A raking blade is set to height by hand on two upright round posts. At each post a bolt is tightened by a wing nut, and this small part sits between the nut's washer and the post.

What it meets:

- a painted aluminium post, 45 mm outside, with a vertical slot 8 mm wide;
- an M6 bolt through the slot, which ends 18.9 mm beyond the post's front surface;
- a spring washer of 14 mm outside diameter and a wing nut, which together need 9.4 mm of that length.

The bolt may pull with 880 N when the blade catches on the floor. The pad travels 40 mm along the post during setting, must not mark the paint, and must allow a little tilt while one end of the blade is lifted before the other. It lives in full sun and grain dust. Forty are needed a year.

A flat washer would touch a round post on two slot edges and dig into the paint. The pad turns that into a fitted seat: a groove of 45 mm diameter across a 24 × 24 mm block, which bears on the post on both sides of the slot.

ASA is softer than the paint's metal backing and stands sunlight. Under the 14 mm washer, 880 N spreads over about 104 mm², or 8.5 MPa, well within what solid ASA carries. I print it solid, flat face down, so the groove comes out on top without supports.

It is 5 mm thick at the middle and 8 mm at the sides. That leaves over 4 mm of spare thread beyond the wing nut. The hole is 8 mm for the M6 bolt, which gives room for tilt while one end is raised. The corners are rounded to 3 mm.

The part in CadQuery (millimetres):

```python
"""Clamp pad."""

import cadquery as cq

POST_D = 45
SLOT_W = 8
BLOCK_W = 24
PAD_T = 5

post = (
    cq.Workplane("XZ")
    .center(0, PAD_T + POST_D / 2)
    .circle(POST_D / 2)
    .extrude(BLOCK_W, both=True)
)

pad = (
    cq.Workplane("XY")
    .rect(BLOCK_W, BLOCK_W)
    .extrude(PAD_T + 3)
    .edges("|Z")
    .fillet(3)
    .cut(post)
    .faces("<Z")
    .workplane(origin=(0, 0, 0))
    .hole(SLOT_W)
)

result = pad
```
